This part carries a servo motor on its machine and holds the front bearing; 20,000 are needed a year, and oil may reach its front. Measured from the mounting face, the machine takes a 95 h7 pilot 5 mm high and four M8 screws on a 130 mm circle in a 110 mm square, while the motor housing (99 mm bore, sealed by a 1.5 mm O-ring cord) butts 12 mm behind, located by a 2 mm dowel 52 mm below the axis and held by four M5 cap screws on a 112 mm circle, 14° from the M8 holes, with heads below the face. A 47 x 14 mm bearing starts 7 mm behind on a 1.5 mm hard ring, is clamped by a plate with three M4 screws on a 57 mm circle, and brings 795 N across, with 100 N forward from a spring at rest, or 80 N backward when the shaft is pushed in with 180 N; a 35 x 7 mm seal starts 4 mm ahead, and the motor's torque peaks at 18 Nm.

Seats on both sides, many holes and 20,000 a year suit a die casting in A380. It is painted first and then turned, which leaves the pilot and mounting face bright and true.

- The bearing seat is M7 in a hub with a 4.5 mm wall. The hub stops 0.3 mm short of the bearing's end, so the plate presses on the bearing and not on the hub.
- Six pockets under the seat keep thick metal out of the hub; the hard ring bridges them. Wedge pockets 8.5 mm deep thin the rim in the same way.
- A 3 mm web with six ribs joins hub and rim.
- Counterbores 6.5 mm deep sink the 5 mm screw heads by 1.5 mm. Their edges stay sharp, which is a weakness on a mating face.
- The 98.96 mm spigot has a groove 1.15 mm deep, which squeezes the cord by about 22%.

CAD program (FreeCAD, mm):

```python
"""Front flange."""

import FreeCAD as App
import Part
from FreeCAD import Vector
from math import copysign, cos, radians, sin, tan

FRAME = 110
LEAD_IN = 0.5
STOCK = 0.6  # on the machined faces of the die castings
CORE_DRAFT = 3
TAP_DRILL = {3: 2.5, 4: 3.3, 5: 4.2, 6: 5}
CLEAR = {3: 3.4, 4: 4.5, 5: 5.5}
FLANGE_T, FLANGE_CORNER, FLANGE_CHAMFER, FLANGE_DRAFT = 12, 7, 0.4, 1.5
PILOT_D, PILOT_H, PILOT_BORE = 94.98, 5, 85
MOUNT_PCD, MOUNT_D = 130, 9
RECESS_FLOOR = 1
HUB_D, HUB_FACE = 59, -4.5
FLANGE_WEB = 3
FLANGE_RIBS, RIB_T, FLANGE_RIB_TOP = 6, 3, 14
POCKET_DEPTH, POCKET_FROM, POCKET_SKIN, POCKET_SPREAD = 8.5, 7, 2.3, 23  # wedges that thin the rim
HUB_POCKET_R, HUB_POCKET_W, HUB_POCKET_SPREAD = 20.7, 3.3, 22  # they keep the hub sound in the die; the support ring bridges them
CORNER_POCKETS = [(54, 49.5, 5), (62.8, 53.3, 3.8)]  # radius, angle, diameter
TIE_R = 56
TIE_ANGLE = 59
TIE_BORE_D, TIE_BORE_DEPTH = 10, 6.5
DOWEL_AT = (0, -52)
DOWEL_D = 2
DOWEL_LENGTH = 8
FRONT_BEARING, FRONT_BEARING_AT = (20, 47, 14), 7  # 6204
FRONT_BEARING_END = FRONT_BEARING_AT + FRONT_BEARING[2]
FRONT_HUB_END = FRONT_BEARING_END - 0.3  # the outer ring stands proud, by 0.08 when all tolerances add up, so that the plate clamps it
FRONT_SEAT_R = (FRONT_BEARING[1] - 0.01) / 2  # M7
FRONT_HUB_D = 56
SEAL, SEAL_AT = (20, 35, 7), -4  # DIN 3760
SEAL_LAND_D = 31
SUPPORT_RING = (37, 46.9, 1.5)  # DIN 988: a hard, unbroken abutment for the outer ring
FRONT_SEAT_FLOOR = FRONT_BEARING_AT - SUPPORT_RING[2]
PLATE_PCD = 57
PLATE_SCREWS = 3
PLATE_BOSS_D = 8
REGISTER_D = 99
SPIGOT_H, SPIGOT_WALL, SPIGOT_PLAY = 6, 3, 0.04
SPIGOT_R = (REGISTER_D - SPIGOT_PLAY) / 2
ORING_DEPTH = 1.15
ORING_WIDTH = 2.1
ORING_AT = 3


def slope(degrees):
    return tan(radians(degrees))


def polar(r, degrees):
    return r * cos(radians(degrees)), r * sin(radians(degrees))


def circle_of(r, count, start=0):
    return [polar(r, start + k * 360 / count) for k in range(count)]


def rounding(before, corner, after, inset=0):
    """Start, middle and end of the arc that rounds a corner (x, y, radius), moved inwards by the inset."""
    at, r = Vector(*corner[:2]), corner[2]
    u, v = ((Vector(*p[:2]) - at).normalize() for p in (before, after))
    half = u.getAngle(v) / 2
    inwards = (u + v).normalize()
    centre = at + inwards * (r / sin(half))
    points = at + u * (r / tan(half)), centre - inwards * r, at + v * (r / tan(half))
    return [centre + (p - centre) * ((r - inset) / r) for p in points]


def outline(corners, inset=0):
    """A wire through corners (x, y), or (x, y, radius) where they are rounded; an inset needs all of them rounded."""
    turns = [rounding(corners[k - 1], c, corners[(k + 1) % len(corners)], inset) if c[2:] else [Vector(*c)] for k, c in enumerate(corners)]
    edges = []
    for turn, following in zip(turns, turns[1:] + turns[:1]):
        if turn[1:]:
            edges.append(Part.Arc(*turn).toShape())
        edges.append(Part.makeLine(turn[-1], following[0]))
    return Part.Wire(edges)


def drafted(section, z, height, draft):
    """A solid from z on that narrows with its draft; section(inset) gives its wire."""
    start, end = section(0), section(abs(height) * slope(draft))
    start.translate(Vector(0, 0, z))
    end.translate(Vector(0, 0, z + height))
    return Part.makeLoft([start, end], True, True)


def turned(corners):
    """A solid of revolution about z, through corners (radius, z)."""
    face = Part.Face(outline(corners))
    face.rotate(Vector(0, 0, 0), Vector(1, 0, 0), 90)
    return face.revolve(Vector(0, 0, 0), Vector(0, 0, 1), 360)


def ring(bore, outside, z0, z1):
    return turned([(bore / 2, z0), (outside / 2, z0), (outside / 2, z1), (bore / 2, z1)])


def bored(contour):
    """The room inside a contour (radius, z)."""
    return turned([(0, contour[0][1]), *contour, (0, contour[-1][1])])


def turned_off(contour):
    """All that lies outside a contour (radius, z) which ends on a face."""
    return turned([*contour, (FRAME, contour[-1][1]), (FRAME, contour[0][1])])


def hole(d, depth, core=None, core_depth=None, mouth=0.3):
    """What a hole takes out, from z = 0 down: a chamfered mouth, the thread or reamed part, and the drilled core below."""
    wall = [(d / 2 + mouth, 0), (d / 2, -mouth)] if mouth else [(d / 2, 0)]
    below = [(core / 2, -depth), (core / 2, -core_depth)] if core else []
    return bored([*wall, (d / 2, -depth), *below])


def cored(d, depth, nose=None):
    """A core pin with its draft, from z = 0 down."""
    return bored([(d / 2, 0), (d / 2 - depth * slope(CORE_DRAFT), -depth, *[nose] * bool(nose))])


def tapped(size, depth, drilled=None):
    return hole(size, depth, drilled and TAP_DRILL[size], drilled)


def rim_pockets(reach):
    """The cores that thin a square rim, from z = 0 up: in each side a long wedge, and a short one that stops before the tie screw."""
    edge = FRAME / 2 - POCKET_SKIN
    pockets = []
    for end in reach:
        tip = copysign(POCKET_FROM, end)
        corners = [(edge, tip, 1.15), (edge, end, 1.5), (edge - abs(end - tip) * slope(POCKET_SPREAD), end, 1.5)]
        for k in range(4):
            pocket = drafted(lambda inset: outline(corners, inset), 0, POCKET_DEPTH + STOCK, CORE_DRAFT + 0.5)
            pocket.rotate(Vector(0, 0, 0), Vector(0, 0, 1), k * 90)
            pockets.append(pocket)
    return pockets


def hub_pocket(angle, inset):
    """The wire of an arc-shaped slot in the hub, about the given angle."""
    r, w = HUB_POCKET_R, HUB_POCKET_W / 2 - inset
    a, b = angle - HUB_POCKET_SPREAD, angle + HUB_POCKET_SPREAD

    def at(radius, degrees):
        return Vector(*polar(radius, degrees))

    return Part.Wire([
        Part.Arc(at(r + w, a), at(r + w, angle), at(r + w, b)).toShape(),
        Part.Arc(at(r + w, b), at(r, b) + at(w, b + 90), at(r - w, b)).toShape(),
        Part.Arc(at(r - w, b), at(r - w, angle), at(r - w, a)).toShape(),
        Part.Arc(at(r - w, a), at(r, a) + at(w, a - 90), at(r + w, a)).toShape(),
    ])


def spots(shape, points, z, way=1):
    """Copies of a tool in the face at z that looks up (1) or down (-1), at the piece's own (x, y)."""
    turn = App.Rotation(Vector(1, 0, 0), 0 if way > 0 else 180)
    return [shape.transformed(App.Placement(Vector(x, y, z), turn).toMatrix()) for x, y in points]


MOUNT_HOLES = circle_of(MOUNT_PCD / 2, 4, 45)
TIE_HOLES = circle_of(TIE_R, 4, TIE_ANGLE)
PLATE_HOLES = circle_of(PLATE_PCD / 2, PLATE_SCREWS, 90)
PLATE_THREAD = (4, 8, 10)
DOWEL_SEAT = (DOWEL_D, DOWEL_LENGTH / 2, DOWEL_D - 0.2, DOWEL_LENGTH / 2 + 1)
PILOT_CONTOUR = [(PILOT_D / 2 - LEAD_IN, -PILOT_H), (PILOT_D / 2, LEAD_IN - PILOT_H), (PILOT_D / 2, 0)]
FRONT_SPIGOT_CONTOUR = [(SPIGOT_R - LEAD_IN, FLANGE_T + SPIGOT_H), (SPIGOT_R, FLANGE_T + SPIGOT_H - LEAD_IN), (SPIGOT_R, FLANGE_T)]
SEAL_CONTOUR = [(SEAL[1] / 2 + LEAD_IN, HUB_FACE), (SEAL[1] / 2, HUB_FACE + LEAD_IN), (SEAL[1] / 2, SEAL_AT + SEAL[2]), (SEAL_LAND_D / 2, SEAL_AT + SEAL[2])]
FRONT_SEAT_CONTOUR = [
    (FRONT_SEAT_R + LEAD_IN, FRONT_HUB_END), (FRONT_SEAT_R, FRONT_HUB_END - LEAD_IN), (FRONT_SEAT_R, FRONT_SEAT_FLOOR),
    (SEAL_LAND_D / 2, FRONT_SEAT_FLOOR), (SEAL_LAND_D / 2, HUB_FACE),
]


def flange_casting():
    """The flange as it leaves the die, parted at the mounting face."""
    lean, web, hub_top, spigot_top = slope(CORE_DRAFT), RECESS_FLOOR + FLANGE_WEB, FRONT_HUB_END + STOCK, FLANGE_T + SPIGOT_H
    pocket_r, land = SPIGOT_R - SPIGOT_WALL, SEAL_AT + SEAL[2]
    square = [(x * FRAME / 2, y * FRAME / 2, FLANGE_CORNER) for x, y in ((1, 1), (-1, 1), (-1, -1), (1, -1))]
    casting = drafted(lambda inset: outline(square, inset), -STOCK, FLANGE_T + 2 * STOCK, FLANGE_DRAFT)
    casting = casting.cut(Part.makeCylinder(PILOT_D / 2, 2 * FRAME, Vector(0, 0, -FRAME)))
    # pilot ring, recess, hub and bearing seat, and the spigot for the housing
    casting = casting.fuse(turned([
        (SEAL[1] / 2 - 0.3, HUB_FACE), (HUB_D / 2, HUB_FACE, 0.5), (HUB_D / 2 + 0.4, RECESS_FLOOR, 1.5),
        (PILOT_BORE / 2 - 0.5, RECESS_FLOOR, 1.5), (PILOT_BORE / 2, -PILOT_H, 0.5), (PILOT_D / 2 + 0.4, -PILOT_H), (PILOT_D / 2 + 0.7, -STOCK, 0.55), (SPIGOT_R + 0.7, -STOCK),
        (SPIGOT_R + 0.7, FLANGE_T), (SPIGOT_R + 0.4, spigot_top), (pocket_r, spigot_top), (pocket_r - lean * (spigot_top - web), web, 1.5),
        (FRONT_HUB_D / 2 + lean * (hub_top - web), web, 1.5), (FRONT_HUB_D / 2, hub_top),
        (FRONT_BEARING[1] / 2 - 0.3, hub_top), (FRONT_BEARING[1] / 2 - 1.1, FRONT_SEAT_FLOOR + STOCK, 1),
        (SEAL_LAND_D / 2 - 0.4, FRONT_SEAT_FLOOR + STOCK), (SEAL_LAND_D / 2 - 0.7, land - STOCK), (SEAL[1] / 2 - 0.8, land - STOCK, 1),
    ])).removeSplitter()

    # ribs and screw bosses behind the web
    def rib_section(inset):
        x0, x1 = FRONT_HUB_D / 2 - 2 + inset, pocket_r + 2 - inset
        y = (RIB_T + 1) / 2 - inset
        return outline([(x0, -y), (x1, -y), (x1, y), (x0, y)])

    added = []
    for k in range(FLANGE_RIBS):
        rib = drafted(rib_section, web - 1, FLANGE_RIB_TOP - web + 1, CORE_DRAFT)
        rib.rotate(Vector(0, 0, 0), Vector(0, 0, 1), 90 + k * 360 / FLANGE_RIBS)
        added.append(rib)
    for x, y in PLATE_HOLES:
        added.append(Part.makeCone(PLATE_BOSS_D / 2 + 0.6, PLATE_BOSS_D / 2, hub_top - web + 1, Vector(x, y, web - 1)))
    casting = casting.fuse(added).removeSplitter()
    # cored holes, and pockets that thin the hub and the rim
    cores = []
    for k in range(FLANGE_RIBS):
        angle = 90 + k * 360 / FLANGE_RIBS
        cores.append(drafted(lambda inset: hub_pocket(angle, inset), FRONT_BEARING_AT + 1, -(FRONT_BEARING_AT + 1 - HUB_FACE - FLANGE_WEB), CORE_DRAFT + 0.5))
    cores += spots(cored(MOUNT_D - 0.4, FLANGE_T + 2 * STOCK), MOUNT_HOLES, -STOCK, -1)
    cores += spots(cored(TIE_BORE_D - 0.5, TIE_BORE_DEPTH, 1), TIE_HOLES, -STOCK, -1)
    for pocket in rim_pockets((-36, 21.5)):
        cores += spots(pocket, [(0, 0)], FLANGE_T + STOCK, -1)
    for r, angle, d in CORNER_POCKETS:
        cores += spots(cored(d, POCKET_DEPTH + STOCK, 1), circle_of(r, 4, angle), FLANGE_T + STOCK)
    for core in cores:
        casting = casting.cut(core)
    return casting.removeSplitter()


part = flange_casting()
part = part.cut(turned_off(PILOT_CONTOUR))
part = part.cut(turned_off(FRONT_SPIGOT_CONTOUR))
part = part.cut(ring(2 * (SPIGOT_R - ORING_DEPTH), FRAME, FLANGE_T + ORING_AT - ORING_WIDTH / 2, FLANGE_T + ORING_AT + ORING_WIDTH / 2))
part = part.removeSplitter()
for z in (0, FLANGE_T):
    level = [f for f in part.Faces if f.BoundBox.ZMin > z - 0.01 and f.BoundBox.ZMax < z + 0.01]
    part = part.makeChamfer(FLANGE_CHAMFER, max(level, key=lambda f: f.Area).OuterWire.Edges)
part = part.cut(Part.makeBox(FRAME, FRAME, FRAME, Vector(-FRAME / 2, -FRAME / 2, FRONT_HUB_END)))
part = part.cut(bored(FRONT_SEAT_CONTOUR))
part = part.cut(bored(SEAL_CONTOUR))
holes = spots(hole(MOUNT_D, FLANGE_T), MOUNT_HOLES, 0, -1)
holes += spots(hole(TIE_BORE_D, TIE_BORE_DEPTH, CLEAR[5], FLANGE_T, mouth=0), TIE_HOLES, 0, -1)
holes += spots(tapped(*PLATE_THREAD), PLATE_HOLES, FRONT_HUB_END)
holes += spots(hole(*DOWEL_SEAT), [DOWEL_AT], FLANGE_T)
for tool in holes:
    part = part.cut(tool)

result = part.removeSplitter()
Part.show(result)
```
